A flat liquid channel, 36 mm wide, 7 mm high and 82 mm long between aluminium 6061 walls, passes about 100 W to thermoelectric modules on both outer faces. Its bare walls are too small for that, so it needs an insert that draws the heat out of the coolant and is vacuum brazed to floor and lid. The coolant is water and glycol at 0.45 l/min, entering and leaving across the ends, where 8 mm must stay open. The modules press on the 2.5 mm floor and lid with 1 MPa, which the insert must carry between them. Two go into each chiller, so 2,000 are needed a year.

I fold the insert from 0.3 mm aluminium 3003 brazing sheet, whose cladding joins every flat crest to floor and lid. It is 7 mm high, 66 mm long and 34.3 mm wide, so it drops into the channel with 0.85 mm on each side and leaves the ends open.

Legs at 2 mm pitch, 18 and 17 in alternate strips, have about 16,200 mm² of surface, against some 4,800 mm² of bare floor and lid over the same length. Every 6 mm the next strip is shifted by half a pitch. At this low flow a long straight gap would build a thick slow layer on each wall; the shifted edges start it afresh.

Each leg carries a 2 mm strip of the clamping pressure: 1 MPa × 2 / 0.3 = 7 MPa, which soft annealed 3003 stands easily.

CAD program (build123d, mm):

```python
"""Coolant fin."""

from build123d import *

PLATE_T = 12
PLATE_WALL = 2.5
CHANNEL_L = 82
HEADER = 8
WET_FIN = dict(thickness=0.3, pitch=2, height=PLATE_T - 2 * PLATE_WALL, count=18, length=CHANNEL_L - 2 * HEADER, offset=6)


def folded_fin(thickness, pitch, height, count, length, offset=0):
    strip = offset or length
    with BuildPart() as wave:
        with BuildSketch(Plane.XZ):
            with Locations(*[(k * pitch, height / 2) for k in range(count)]):
                Rectangle(thickness, height)
            with Locations(*[((k + 0.5) * pitch, thickness / 2 if k % 2 else height - thickness / 2) for k in range(-1, count - 1)]):
                Rectangle(pitch, thickness)
        extrude(amount=-strip)
    with BuildPart() as fin:
        with Locations(*[(k % 2 * pitch / 2, k * strip) for k in range(length // strip)]):
            add(wave.part)
        with Locations((-thickness / 2, 0)):
            Box((count - 1) * pitch + thickness, length, height, align=Align.MIN, mode=Mode.INTERSECT)
    return fin.part


result = folded_fin(**WET_FIN)
```
